You have the lid of a robot's greased gearbox; the other half arrives full of parts. Datum: midway between the axles; X along, Y up, Z inboard from the outer face.

- Joint at Z 8: X ±82, Y −11 to 12, rising to 31.6 within X ±44.5. Screws (2.2 mm, tips at Z 3) at (±79.8,10.5), (±22.5,−9.8), (±39.5,19). Slots 2.12 wide at (±75,−3).
- Axles, 5 mm, at X ±60. Their 7 mm collars stop at Z 2.65, with 90 N outward.
- Pins, 2 mm, ends at Z 1.2: X 0, ±15, ±30, ±45 and (−5.17,11.08), gears from Z 2.8; (3.32,19.56), from 7.3; (13.5,13.21), from 9.05.
- Motor at (24.54,17.9): face Z 17.1, pinion from 11.7, 2 mm shaft from 11.6. Both need holding inboard.
- Deck underside Y 31.5 at its screw bosses, 32 above the joint: 2.9 screw pilots at X ±33.5, Z −5; 3 mm dowels at X ±25, Z 8, 2.5 deep.
- Wheel necks: Z −2.

10,000 yearly.

As a lid it must drop over ten pins and two axles at once, so most of the thought goes into where it may float. I mould it in ABS with 1.5 mm walls, parted at the joint.

The middle pin at X 0 locates it, in a round 2.05 mm seat. The other six in that row get seats lengthened by 0.4 mm along X, which absorbs uneven shrinkage. The three upper pins get 2.15 mm.

Each axle runs in a 5.1 mm bore between Z −1.3 and 2.65, clear of the wheel's neck by 0.7 mm. The collar's 90 N lands on a ring of about 13 mm² after the chamfer, or 7 MPa.

Two posts end 0.3 mm short of the motor's face and trap it. A third stands 0.55 mm before the pinion, so it can't creep out of mesh.

Two pegs enter the other half's slots. Lugs 3.7 mm thick, with open slots, take the deck screws from below.

CAD program (CadQuery, mm):

```python
"""Outer shell."""

import math
import cadquery as cq

FINE_DRAFT = 0.6
SLOPE = math.tan(math.radians(FINE_DRAFT))
BIG_CLEAR = 3.1
SMALL_PILOT = 1.7
TYRE_D, WHEELBASE = 55, 120
AXLE_Z, AXLE_X = TYRE_D / 2, WHEELBASE / 2
LOWER_Z = 65


def step(start, length, angle):
    return (start[0] + length * math.cos(math.radians(angle)), start[1] + length * math.sin(math.radians(angle)))


DECK_H = 6
OUTER_LUG_X = 33.5
OUTER_LUG_Y = 55
DOWEL_D = 3
DOWEL_PLAY = 0.2
BOX_Y = 50
SEAM = 8
WALL = 1.5
BOX_EDGE = 1
FLOOR_R, CORNER_R = WALL / 2, 1  # inside the case: along its floor, and up its corners and screw bosses
NOSE_X, NOSE_TOP, BOX_BOTTOM, NOSE_R, TOWER_X, TOWER_R, NECK_R = 82, 12, -11, 3, 44.5, 1.5, 7
OUTER_LUG_Z = BOX_Y - OUTER_LUG_Y
BOX_TOP = LOWER_Z - DECK_H - AXLE_Z + (SEAM - OUTER_LUG_Z) * SLOPE
LUG_W = 8.5
LUG_T = 4
LUG_PAST = 3.5
EARS = [(-22.5, -9.8), (22.5, -9.8)]
WALL_SCREWS, TOWER_SCREWS = [(-79.8, 10.5), (79.8, 10.5), *EARS], [(-39.5, 19), (39.5, 19)]
CASE_SCREWS = WALL_SCREWS + TOWER_SCREWS
CASE_BOSS_D, EAR_PROUD = 5.2, 1.2
PEGS = [(-75, -3), (75, -3)]
PEG_D = 2
PEG_H = 2.5
PEG_POST_D = 3
DOWEL_X = 25  # the deck's dowels enter the top at the seam
PIN_D = 2
PIN_FLOOR = 1
PIN_PLAY = 0.05
PIN_BOSS_D, SLIM_BOSS_D = 4.6, 3.8
SEAT_SLOT, FAST_PIN_PLAY = 0.4, 0.15
AXLE_BOSS_D = 8.5
AXLE_BOSS_PROUD = 1.3
THRUST_BOSS_D = 10.2
AXLE_PLAY = 0.1
FINE = 0.5
COARSE = 0.75
SHIFT = 0.3
FINE_TEETH, WHEEL_TEETH, FINAL_TEETH, IDLER_TEETH = 10, 38, 12, 20
END_PLAY = 0.15
LEAD_IN = 0.3
IDLER_Z = 2.8
IDLER_FACE = 4.4
WHEEL_FACE = 1.3
FINAL_WHEEL_FACE = 3.4
PINION_FACE = 4.2
PLANE_GAP = 0.45
FINAL_FACE = IDLER_FACE + PLANE_GAP
IDLER_PITCH = COARSE * IDLER_TEETH
IDLERS = [(IDLER_PITCH * i, 0) for i in range(-3, 4)]
AXLES = [(-AXLE_X, 0), (AXLE_X, 0)]
FINAL_WAY, SECOND_WAY, FIRST_WAY, MOTOR_WAY = 115, 45, -32, 23  # from each gear to the next faster one
FINE_CENTRES = FINE * (WHEEL_TEETH + FINE_TEETH) / 2
FINAL_AT = step((0, 0), COARSE * ((IDLER_TEETH + FINAL_TEETH) / 2 + SHIFT), FINAL_WAY)
SECOND_AT = step(FINAL_AT, FINE_CENTRES, SECOND_WAY)
FIRST_AT = step(SECOND_AT, FINE_CENTRES, FIRST_WAY)
MOTOR_AT = step(FIRST_AT, FINE_CENTRES, MOTOR_WAY)
SECOND_Z = IDLER_Z + FINAL_FACE + FINAL_WHEEL_FACE + PLANE_GAP - PINION_FACE
FIRST_Z = SECOND_Z + WHEEL_FACE + PLANE_GAP
PIN_SEATS = [(IDLERS, IDLER_Z), ([FINAL_AT], IDLER_Z), ([SECOND_AT], SECOND_Z), ([FIRST_AT], FIRST_Z)]
SLOTTED_PINS = [at for at in IDLERS if at[0]]
MOTOR_SHAFT = 2
MOTOR_SHAFT_OUT = 5.5
MOTOR_Z = 17.1
MOTOR_END_PLAY = 0.3
MOTOR_POSTS, MOTOR_POST_D = [(MOTOR_AT[0] + 3.5 * i, MOTOR_AT[1] - 6.5 * i) for i in (-1, 1)], 2.8
KEEPER_Z = MOTOR_Z - MOTOR_SHAFT_OUT - MOTOR_END_PLAY - END_PLAY  # a third post stands before the pinion, and keeps it in mesh
AXLE_D = 5


def at_height(z):
    return cq.Workplane("XY", origin=(0, 0, z))


def rounds(points, d, z0, z1):
    """Straight round pins, or holes, of one size."""
    return at_height(z0).pushPoints(points).circle(d / 2).extrude(z1 - z0)


def bosses(points, d, z0, z1, draft=FINE_DRAFT):
    """Round bosses, or cored holes, that narrow from d at z0 toward z1."""
    length = abs(z1 - z0)
    end_r = d / 2 - length * math.tan(math.radians(draft))
    cone = cq.Solid.makeCone(d / 2, end_r, length, pnt=(0, 0, z0), dir=(0, 0, z1 - z0))
    return cq.Workplane("XY").pushPoints(points).eachpoint(lambda loc: cone.moved(loc))


def cored(points, d, z0, z1):
    """Deep holes with draft, open at z0, that narrow to d at z1."""
    return bosses(points, d + 2 * abs(z1 - z0) * SLOPE, z0, z1)


def lead_ins(points, d, z, way):
    """Chamfers at the mouths of holes that run from z along way."""
    return bosses(points, d + 2 * LEAD_IN, z, z + way * 2 * LEAD_IN, 45)


def case_outline(inset=0):
    """The case at its seam: a low nose at each end and a tall middle."""
    x, tower, low, nose, top = NOSE_X - inset, TOWER_X - inset, BOX_BOTTOM + inset, NOSE_TOP - inset, BOX_TOP - inset
    points = [(-x, low), (x, low), (x, nose), (tower, nose), (tower, top), (-tower, top), (-tower, nose), (-x, nose)]
    wire = cq.Wire.makePolygon([cq.Vector(px, py, SEAM) for px, py in points], close=True)
    wire = wire.fillet2D(NOSE_R - inset, [v for v in wire.Vertices() if abs(v.X) > x - 0.1])
    wire = wire.fillet2D(NECK_R + inset, [v for v in wire.Vertices() if abs(abs(v.X) - tower) < 0.1 and v.Y < top - 1])
    wire = wire.fillet2D(max(TOWER_R - inset, CORNER_R), [v for v in wire.Vertices() if v.Y > top - 0.1])
    return cq.Workplane("XY").add(wire).toPending()


def dowel_seats(length):
    """A round hole and a slot for the deck's dowels, at the seam, from inside the top wall upward."""
    plane = cq.Workplane("XZ", origin=(0, BOX_TOP - 2 * WALL, 0))
    seat_d = DOWEL_D + DOWEL_PLAY
    hole = plane.pushPoints([(-DOWEL_X, SEAM)]).circle(seat_d / 2).extrude(-length)
    slot = plane.pushPoints([(DOWEL_X, SEAM)]).slot2D(SEAT_SLOT + seat_d, seat_d).extrude(-length)
    return hole.union(slot)


def beside_wall_screw(edge):
    """Whether an edge runs up the corner between a screw boss and the wall."""
    c = edge.Center()
    return edge.BoundingBox().zlen > WALL and any(
        math.hypot(c.x - x, c.y - y) < CASE_BOSS_D / 2 + 0.2 for x, y in WALL_SCREWS
    )


def shell_blank(lug_x, lug_z):
    """Half of the case, from the seam to its face, with its screw bosses, two slotted lugs and half of each dowel seat."""
    lug_end = lug_z - LUG_PAST
    room = (
        case_outline(WALL)
        .extrude(WALL - SEAM, taper=FINE_DRAFT)
        .cut(bosses(WALL_SCREWS, CASE_BOSS_D + 0.2, WALL, SEAM))
    )
    room = room.edges().filter(beside_wall_screw).fillet(CORNER_R)
    room = room.faces("<Z").edges().fillet(FLOOR_R)
    room = room.cut(bosses(TOWER_SCREWS, CASE_BOSS_D + 0.2, WALL, SEAM))

    lugs = (
        at_height(SEAM)
        .pushPoints([(-lug_x, BOX_TOP - LUG_T / 2), (lug_x, BOX_TOP - LUG_T / 2)])
        .rect(LUG_W, LUG_T)
        .extrude(lug_end - SEAM, taper=FINE_DRAFT)
    )
    lug_slots = (
        cq.Workplane("XZ", origin=(0, BOX_TOP, 0))
        .pushPoints([(-lug_x, lug_end), (lug_x, lug_end)])
        .slot2D(2 * LUG_PAST + BIG_CLEAR, BIG_CLEAR, 90)
        .extrude(LUG_T)
    )
    return (
        case_outline()
        .extrude(-SEAM, taper=FINE_DRAFT)
        .faces("<Z").edges().fillet(BOX_EDGE)
        .union(lugs)
        .cut(lug_slots)
        .union(bosses(CASE_SCREWS, CASE_BOSS_D, SEAM, 0))
        .cut(room)
        .cut(dowel_seats(3 * WALL))
    )


shell = (
    shell_blank(OUTER_LUG_X, OUTER_LUG_Z)
    .union(bosses(EARS, CASE_BOSS_D - 0.4, 0, -EAR_PROUD))
    .cut(cored(CASE_SCREWS, SMALL_PILOT - 0.1, SEAM, -EAR_PROUD))
    .union(bosses(PEGS, PEG_POST_D, WALL, SEAM))
    .union(rounds(PEGS, PEG_D, SEAM, SEAM + PEG_H - LEAD_IN))
    .union(bosses(PEGS, PEG_D, SEAM + PEG_H - LEAD_IN, SEAM + PEG_H, 45))
)

for places, start in PIN_SEATS:
    mouth, seat_d = start - END_PLAY, PIN_D + (PIN_PLAY if places == IDLERS else FAST_PIN_PLAY)
    shell = shell.union(bosses(places, PIN_BOSS_D, WALL, mouth))
    for at in places:
        seat = at_height(mouth).pushPoints([at])
        if at in SLOTTED_PINS:
            seat = seat.slot2D(SEAT_SLOT + seat_d, seat_d)
        else:
            seat = seat.circle(seat_d / 2)
        shell = shell.cut(seat.extrude(PIN_FLOOR - mouth))
    shell = shell.cut(lead_ins(places, seat_d + 0.1, mouth, -1))

result = (
    shell
    .union(bosses(MOTOR_POSTS, MOTOR_POST_D, WALL, MOTOR_Z - MOTOR_END_PLAY))
    .union(bosses([MOTOR_AT], SLIM_BOSS_D, WALL, KEEPER_Z))
    .cut(bosses([MOTOR_AT], MOTOR_SHAFT, KEEPER_Z, WALL))
    .union(bosses(AXLES, THRUST_BOSS_D, WALL, IDLER_Z - END_PLAY))
    .union(bosses(AXLES, AXLE_BOSS_D, 0, -AXLE_BOSS_PROUD))
    .cut(rounds(AXLES, AXLE_D + AXLE_PLAY, IDLER_Z, -AXLE_BOSS_PROUD))
    .cut(lead_ins(AXLES, AXLE_D + AXLE_PLAY, IDLER_Z - END_PLAY, -1))
)
```
